A 48 V power supply can only be screwed on from behind, but in its cabinet it must come out from the front. This carrier goes between supply and mounting plate. All places are from the supply's middle.

- Supply: 115 wide x 215 mm high, 0.76 kg, with four M4 threads, 8 mm deep, in its back on a rectangle 50 wide x 150 mm high.
- Mounting plate: four M4 threads on a rectangle 128 wide x 110 mm high. It has 10 mm clearance holes opposite the supply's own threads.
- Room: 74 mm to either side, up to a motor driver and the mounting plate's edge.
- Dry, closed cabinet; the supply stays upright.
- 60 pieces a year.

Two sets of screws settle this part. Four go in from behind and hold the supply to the carrier; four go in from the front and hold the carrier to the mounting plate. A flat plate does that, laser-cut from 1.5 mm galvanised sheet, which needs no finish in a dry cabinet.

The front screws stand 6.5 mm outside the supply's case. A 7.6 mm button head then clears the case by 2.7 mm, and a key reaches it with the supply in place.

The plate is 142 mm wide, which leaves 7 mm beyond those screws and 3 mm to the neighbouring driver. It is 166 mm high, 8 mm beyond the supply's screws. The supply overhangs it at top and bottom, which does no harm.

All eight holes are 4.5 mm. The rear heads lie in the mounting plate's clearance holes, so the carrier needs no countersinks or spacers.

The model, in FreeCAD:

```python
"""Supply plate. The motor supply comes out to the front on this plate."""

import FreeCAD as App
import Part
from FreeCAD import Vector

CLEAR = {3: 3.4, 4: 4.5, 5: 5.5, 6: 6.6, 8: 9, 10: 10.5}
CORNER_R = 3
BACK_T = 1.5
SUPPLY_HOLES = (50, 150)
SUPPLY_PLATE = (142, 166)
SUPPLY_SCREWS = (128, 110)


def corners(width, height, middle=(0, 0)):
    return [(middle[0] + s * width / 2, middle[1] + t * height / 2) for s, t in ((-1, -1), (1, -1), (1, 1), (-1, 1))]


def drill(shape, places, d, depth):
    """Holes into the faces at the places."""
    return shape.cut([Part.makeCylinder(d / 2, depth, Vector(x, y, z - depth)) for x, y, z in places])


width, height = SUPPLY_PLATE
plate = Part.makeBox(width, height, BACK_T, Vector(-width / 2, -height / 2, 0))
upright = [e for e in plate.Edges if e.BoundBox.ZLength > BACK_T / 2]
plate = plate.makeFillet(CORNER_R, upright)
plate = drill(plate, [(x, y, BACK_T) for x, y in corners(*SUPPLY_HOLES) + corners(*SUPPLY_SCREWS)], CLEAR[4], BACK_T)

result = plate
Part.show(result)
```
